- The driven wheel of a robot's turntable, and the journal on which the turntable runs. Datum: turning axis, underside of the deck it carries at z 0, arm toward -x.
- Pinion: 16 teeth, module 1, axis 64 mm away, teeth from z -11 to 7. Torque at this wheel: 0.8 N m, peak 1.6.
- Bearing: bore 60, from z -28 to -18. A clamp under it is drawn up by M3 screws at (±25.2, ±7), which thread into a plate above this part.
- The lift motor, 42.3 mm square with 4.5 mm bevelled corners, hangs from z 0 to -34 on the axis. Its plug, 14 mm wide and 4.5 high with its middle at z -29.5, stands 4 mm out on the +y side and pulls out that way.
- Leads enter through an 11 mm hole in the deck at y -32 and go down inside the bearing.
- Deck: 104 mm across, M3 threads at (0, ±45).
- Travel: 105 degrees each way from where the arm points away from the pinion. A hard stop follows 3 degrees later, against two hexagon heads (5.5 flats, z -15 to -13) at radius 51, 17.7 degrees either side of the pinion.
- Fixed lid at z -15. 100 a year.

64 mm centres with 16 teeth leave 112 teeth for this wheel, 114 mm over the tips. At 1.6 N m the tooth force is 1.6 / 0.056 = 29 N. On a 10 mm face that is about 29 / (10 × 0.44) = 6.6 MPa, which PETG carries. Printed top down, teeth and hub stand upright and their outlines are true.

The hub is 59.9 mm across, with a 64.6 mm shoulder on the inner race. It ends 0.3 mm inside the bearing, so the clamp grips the race. The opening follows the motor's bevelled corners and leaves 2.5 mm of wall there. Front and rear it widens into 16 mm cable ways, and a ramp leads from the deck's hole into the front one.

For the stop, a curved lug hangs under the wheel at radius 51. It clears the lid by 0.6 mm and overlaps the screw heads by 1.4 mm. The deck screws' heads are sunk 2 mm.

The part in FreeCAD (millimetres):

```python
"""Turn gear. Toothed wheel with the hub that runs in the bearing; z = 0 is the underside of the teeth."""

import math
import FreeCAD as App
import Part
from FreeCAD import Vector

CLEAR = {2: 2.3, 2.9: 3.2, 3: 3.4, 3.9: 4.4, 4: 4.5, 5: 5.5}
LEAD_IN = 0.5
PLATE_T = 20
TURN = 25  # degrees from where the arm points away from the pinion to the zero of TURN_RANGE
MOTOR_S = 42.3
MOTOR_CORNER = 4.5
MOTOR_PITCH = 31
DRUM_H = 46
LID_T = 9
LID_Z = PLATE_T + DRUM_H
LID_TOP = LID_Z + LID_T
BEARING_D = 60
BEARING_B = 10
BEARING_LIP, BEARING_SHOULDER, BEARING_FIT = 3, 2.3, 0.1
BEARING_Z = LID_TOP - BEARING_LIP - BEARING_B
RING_NIP = 0.3
HUB_SCREWS = [(x * 25.2, y * 7) for x in (-1, 1) for y in (-1, 1)]
WAY_W, WAY_END, WAY_NOTCH = 16, 27, 1.2  # cable ways beside the lift motor
MODULE, GEAR_TEETH, PINION_TEETH, BACKLASH = 1, 112, 16, 0.2
CENTRES = MODULE * (GEAR_TEETH + PINION_TEETH) / 2
GEAR_Z, GEAR_T = 80, 10
TURN_RANGE = (-130, 80)  # with TURN added, 105 degrees each way
OVERRUN, LUG_R, LUG_W, LUG_GAP, HEX_FLATS = 3, 51, 5, 0.6, 5.5  # so many degrees past each end, a lug under the gear meets a motor screw's head
DECK_HOLE_D = 11
DECK_HOLE_Y = -32
DECK_SCREWS = [(0, -45), (0, 45)]
UP = Vector(0, 0, 1)


def polar(r, angle):
    return Vector(r * math.cos(math.radians(angle)), r * math.sin(math.radians(angle)), 0)


def block(x0, x1, y0, y1, z0, z1):
    return Part.makeBox(x1 - x0, y1 - y0, z1 - z0, Vector(x0, y0, z0))


def disc(d, z0, z1, spot=(0, 0)):
    return Part.makeCylinder(d / 2, z1 - z0, Vector(spot[0], spot[1], z0))


def gear_outline(module, teeth, backlash, pressure=20, first=0.0):
    """Involute spur teeth; the middle of the first lies at that angle."""
    pitch, alpha = module * teeth / 2, math.radians(pressure)
    base, root, tip = pitch * math.cos(alpha), pitch - 1.25 * module, pitch + module
    involute = lambda a: math.tan(a) - a
    half = lambda r: math.degrees((math.pi * module - backlash) / (4 * pitch) + involute(alpha) - involute(math.acos(min(base / r, 1))))
    foot = max(base, root)
    flank = (foot, (foot + pitch) / 2, pitch, (pitch + tip) / 2, tip)
    edges = []
    for k in range(teeth):
        a = first + 360 * k / teeth
        sides = []
        for side in (-1, 1):
            points = [polar(r, a + side * half(r)) for r in flank]
            rise = []
            if foot > root:
                rise.append(Part.makeLine(polar(root, a + side * half(foot)), points[0]))
            for arc in ([points[::2]] if teeth > 40 else [points[:3], points[2:]]):
                rise.append(Part.Arc(*arc).toShape())
            sides.append(rise)
        # up one flank, over the tip, down the other and along the root
        edges += sides[0]
        edges.append(Part.makeLine(polar(tip, a - half(tip)), polar(tip, a + half(tip))))
        edges += sides[1][::-1]
        edges.append(Part.makeLine(polar(root, a + half(foot)), polar(root, a + 360 / teeth - half(foot))))
    return Part.Face(Part.Wire(edges))


def upright(shape):
    return [e for e in shape.Edges if e.BoundBox.ZLength > 1]


def motor_room(z0, z1):
    """Opening for the lift motor with a cable way at the front and at the rear."""
    s = (MOTOR_S + 0.7) / 2
    room = block(-s, s, -s, s, z0, z1)
    room = room.makeChamfer(MOTOR_CORNER, upright(room))
    way = block(-WAY_W / 2, WAY_W / 2, -WAY_END, WAY_END, z0, z1)
    way = way.makeFillet(2, upright(way))
    return room.fuse(way).removeSplitter()


shoulder, foot = BEARING_Z + BEARING_B - GEAR_Z, BEARING_Z + RING_NIP - GEAR_Z
head = math.degrees(math.atan2(MOTOR_PITCH / 2, CENTRES - MOTOR_PITCH / 2) + HEX_FLATS / math.sqrt(3) / LUG_R)
lug = (head - TURN - TURN_RANGE[0] + OVERRUN, 360 - head - TURN - TURN_RANGE[1] - OVERRUN)

hub = disc(BEARING_D - BEARING_FIT, foot, shoulder)
hub = hub.makeChamfer(LEAD_IN, [e for e in hub.Edges if abs(e.CenterOfMass.z - foot) < 1e-3])
collar = disc(BEARING_D + 2 * BEARING_SHOULDER, shoulder, 0)
wheel = gear_outline(MODULE, GEAR_TEETH, BACKLASH).extrude(UP * GEAR_T)

lug_h = GEAR_Z - LID_TOP - LUG_GAP
stop = Part.makeCylinder(LUG_R + LUG_W / 2, lug_h, Vector(0, 0, -lug_h), UP, lug[1] - lug[0])
stop = stop.cut(disc(2 * LUG_R - LUG_W, -lug_h - 1, 1))
stop = stop.rotated(Vector(0, 0, 0), UP, lug[0])

gear = hub.multiFuse([collar, wheel, stop]).removeSplitter()

gear = gear.cut(motor_room(foot, GEAR_T))
gear = gear.cut(block(-WAY_W / 2, WAY_W / 2, 0, BEARING_D, foot, foot + WAY_NOTCH))  # the lift motor's plug is drawn out here

# ramp from the deck's cable hole to the front cable way
ramp_w = WAY_W - 4
ramp = [
    (1 - WAY_END, GEAR_T),
    (DECK_HOLE_Y - DECK_HOLE_D / 2, GEAR_T),
    (DECK_HOLE_Y - DECK_HOLE_D / 2, GEAR_T - 2),
    (-WAY_END, -4),
    (1 - WAY_END, -4),
]
ramp = Part.makePolygon([Vector(-ramp_w / 2, y, z) for y, z in ramp + ramp[:1]])
gear = gear.cut(Part.Face(ramp).extrude(Vector(ramp_w, 0, 0)))

for spot in HUB_SCREWS:
    gear = gear.cut(disc(CLEAR[3], foot, GEAR_T, spot))
for spot in DECK_SCREWS:
    gear = gear.cut(disc(CLEAR[3], 0, GEAR_T, spot))
    gear = gear.cut(disc(6.4, 0, 2, spot))

result = gear.removeSplitter()
Part.show(result)
```
